The hub joins an encoder's glass disc to a motor shaft at up to 3,000 rpm. Heights are from the motor's rear pad. The shaft end is 9.98 mm in diameter, stops at 18 mm and has an M4 thread; a 3 mm pin crosses it at 0 mm and stands out 2.2 mm on one side. Two bearings of 15 mm bore and 5 mm width start at 5.8 and 12 mm. A spring washer, 1.2 mm high when pressed, and a 1 mm circlip hold the hub in them from the front. The disc, 18 mm in bore and 1 mm thick, starts at 19.5 mm and must be centred to 0.003 mm. A ring magnet, 14 mm in bore and 3 mm thick, ends at 26 mm. Yearly need is 10,000.

Every surface except the pin's slot is round about one axis, so the hub is turned from bar and the slot is then milled. Stainless 303 cuts freely, does not rust and is practically non-magnetic, so it does not short the ring magnet's field.

The 14.98 mm journal and the 10 mm bore are cut in one chucking, which makes the bearings run true to the shaft. The bore ends at 18 mm, on the shaft's end, and a 4.5 mm hole lets the M4 screw pull the two together.

No lathe fit would centre the disc to 0.003 mm. Its seat is therefore 17.8 mm, 0.2 mm small, so that the disc can be shifted on the 30 mm collar before its glue cures. The magnet's seat is 13.95 mm.

A 3.1 mm slot on one side only takes the pin, so the hub fits at one angle. A groove at 3.6 mm holds the circlip.

The model, in CadQuery:

```python
"""Disc hub."""

import cadquery as cq

LEAD_IN = 0.5
PILOT_PLAY = 0.05
CLEARANCE = {3: 3.4, 4: 4.5, 5: 5.5, 8: 9}
FLANGE_THICK = 18
FRAME_LONG = 122
FRAME_END = -FLANGE_THICK - FRAME_LONG
BRACKET_PAD = 12
COVER_AT = FRAME_END - BRACKET_PAD
STUB, STUB_END = 10, -170
HUB_PIN = 3
ENCODER_BEARING, BOND = (15, 24, 5, 17.8, 21.2, 2.38), 0.02        # 6802, and the play of its bonded seats
ENCODER_BEARINGS_AT = (5.8, 12)
HUB_CLIP_GROOVE = 14.3
HUB_CLIP_WIDE = 1.1
HUB_CLIP_AT = 3.6
DISC_BORE = 18
DISC_AT = 19.5
DISC_PLAY = 0.2                                    # room to centre the disc before its glue is cured
HUB_FROM, HUB_COLLAR, HUB_COLLAR_AT, HUB_TO = -2, 30, 18, 26
HUB_SLOT, HUB_SLOT_DEEP = HUB_PIN + 0.1, 3.8
TURN_MAGNET = (14, 20, 3)


def half_section(points):
    """A closed outline of (radius, z) points, to be revolved about z."""
    return cq.Workplane("XZ").polyline(points).close()


BOSS_END = ENCODER_BEARINGS_AT[1] + ENCODER_BEARING[2]
HUB_FLOOR, HUB_STEP = COVER_AT - STUB_END, HUB_TO - TURN_MAGNET[2]
HUB_JOURNAL, DISC_SEAT, MAGNET_SEAT = (ENCODER_BEARING[0] - BOND) / 2, (DISC_BORE - DISC_PLAY) / 2, (TURN_MAGNET[0] - PILOT_PLAY) / 2
HUB_FRONT = [(HUB_JOURNAL - LEAD_IN, HUB_FROM), (HUB_JOURNAL, HUB_FROM + LEAD_IN), (HUB_JOURNAL, BOSS_END), (ENCODER_BEARING[3] / 2, BOSS_END),
             (ENCODER_BEARING[3] / 2, HUB_COLLAR_AT), (HUB_COLLAR / 2, HUB_COLLAR_AT)]
HUB_REAR = [(MAGNET_SEAT - 0.3, HUB_TO), (MAGNET_SEAT, HUB_TO - 0.3), (MAGNET_SEAT, HUB_STEP), (DISC_SEAT - 0.3, HUB_STEP), (DISC_SEAT, HUB_STEP - 0.3),
            (DISC_SEAT, DISC_AT), (HUB_COLLAR / 2, DISC_AT)]
HUB_BORE = [(STUB / 2 + LEAD_IN, HUB_FROM), (STUB / 2, HUB_FROM + LEAD_IN), (STUB / 2, HUB_FLOOR), (CLEARANCE[4] / 2, HUB_FLOOR)]

clip_groove = (
    cq.Workplane("XY", origin=(0, 0, HUB_CLIP_AT))
    .circle(ENCODER_BEARING[0])
    .circle(HUB_CLIP_GROOVE / 2)
    .extrude(HUB_CLIP_WIDE)
)
pin_slot = (
    cq.Workplane("XY", origin=(0, 0, HUB_FROM))
    .box(STUB, HUB_SLOT, HUB_SLOT_DEEP, centered=(False, True, False))
)

hub = (
    half_section([*HUB_FRONT, *reversed(HUB_REAR), (CLEARANCE[4] / 2, HUB_TO), *reversed(HUB_BORE)])
    .revolve(360, (0, 0, 0), (0, 1, 0))
    .cut(clip_groove)
    .cut(pin_slot)
)

result = hub
```
